- Fixed base of a small teaching arm. It carries a turret that turns by hand, 90° each way. Heights are from the bench.
- Bench: four M4 screws from below, on a 22 mm circle.
- Turret: bore 30.3 mm, from 9.6 to 21.2 mm up. Under it lies a thrust washer, 40.4 mm outside, 30.6 mm bore, 2 mm thick.
- A lug inside the turret's bore reaches in to a radius of 10.5 mm. It is 40° wide and spans heights 14.2 to 21.2 mm. The foot must stop it at both ends of the swing.
- A cap sits on the foot at 21.6 mm and must not turn. It has a pocket 12.3 mm square and 2.5 mm deep, and an M6 screw that reaches down to 9.1 mm.
- Loads: 1.6 N m of tipping, 1.9 N m on the stop, 70 N of spring force upward on the cap.
- Indoors, some spilt water. 150 a year.

One PETG print does the whole job: a 48 mm disc, 7.6 mm thick, with a 30 mm post. I print it upright and solid, which makes the post round and the thrust face a top face.

The stop is a track cut into the post, back to a radius of 10.2 mm over 220°. Less the lug's 40°, that leaves 180° of swing. Its floor is at 13.8 mm, 0.4 mm below the lug. Tipping then loads the layers across the reduced post. Counting only the 10.2 mm core, 1600 N mm / 833 mm³ is about 2 MPa, which is low even between layers.

A 12 mm square, 2 mm high, enters the cap's pocket. The M6 thread below it is tapped, since a screw that forms its own thread could split the layers.

The bench screws get brass heat-set inserts in 5.6 mm holes, 7.5 mm deep. A 3.3 mm chamfer breaks the disc's upper rim and still leaves the washer fully supported.

The part in CadQuery (millimetres):

```python
"""Foot."""

import math

import cadquery as cq

BASE_SWING = 90                 # each way, until the turret's lug meets an end of the track
SCREW_LONG = 20
TAP_DRILL, TAP_EXTRA = 5, 1.5   # the tap goes that far past the screw's tip, and the drill past the tap
LEAD = 0.5                      # lead-in of bores and sockets
RUN_PLAY = 0.3                  # on the radius, between the turret's lug and the post's core
FOOT_D, FOOT_H, FOOT_CHAMFER = 48, 7.6, 3.3
POST_D, POST_TOP = 30, 21.6
KEY_AF, KEY_H = 12, 2                       # square that keeps the cap from turning
INSERT_L = 6
INSERT_D = 5.6
INSERT_PCD = 22
INSERTS = 4
SWIVEL_PLAY = 0.4                           # from the top of the turret's bore up to the post's top, and again under the lug
CAP_T = 7
WASHER_T = 0.5
LUG_R, LUG_ANGLE, LUG_H = 10.5, 40, 7       # the turret's stop lug, whose track is in the post; good for 7 N m
POST_TAP = SCREW_LONG - WASHER_T - CAP_T + KEY_H + TAP_EXTRA


def sector(plane, r0, r1, angle):
    """A ring sector about -x, the side to which the arm leans."""
    a = math.radians(angle / 2)
    x, y = -math.cos(a), math.sin(a)
    return (
        plane.moveTo(r0 * x, r0 * y)
        .threePointArc((-r0, 0), (r0 * x, -r0 * y))
        .lineTo(r1 * x, -r1 * y)
        .threePointArc((-r1, 0), (r1 * x, r1 * y))
        .close()
    )


foot = cq.Workplane("XY").circle(FOOT_D / 2).extrude(FOOT_H).faces(">Z").edges().chamfer(FOOT_CHAMFER)
post = cq.Workplane("XY").circle(POST_D / 2).extrude(POST_TOP).faces(">Z").edges().chamfer(LEAD)

# track of the turret's stop lug
post_top = cq.Workplane("XY", origin=(0, 0, POST_TOP))
track = sector(post_top, LUG_R - RUN_PLAY, POST_D, 2 * BASE_SWING + LUG_ANGLE).extrude(-LUG_H - 2 * SWIVEL_PLAY)

key = (
    cq.Workplane("XY", origin=(0, 0, POST_TOP))
    .rect(KEY_AF, KEY_AF)
    .extrude(KEY_H)
    .faces(">Z")
    .edges()
    .chamfer(LEAD)
)
foot = foot.union(post).cut(track).union(key)

# the core hole of an M6 thread, as it is printed for the tap, behind a lead-in
foot = (
    foot.faces(">Z")
    .workplane(origin=(0, 0, 0))
    .circle(TAP_DRILL / 2)
    .cutBlind(-(POST_TAP + TAP_EXTRA))
    .faces(">Z")
    .edges("%CIRCLE")
    .chamfer(LEAD)
)

# flat-bottomed holes with a lead-in, up from below
foot = (
    foot.faces("<Z")
    .workplane(origin=(0, 0, 0))
    .polarArray(INSERT_PCD / 2, 180 / INSERTS, 360, INSERTS)
    .circle(INSERT_D / 2)
    .cutBlind(-(INSERT_L + TAP_EXTRA))
    .faces("<Z")
    .edges(cq.selectors.RadiusNthSelector(0))
    .chamfer(LEAD)
)

result = foot
```
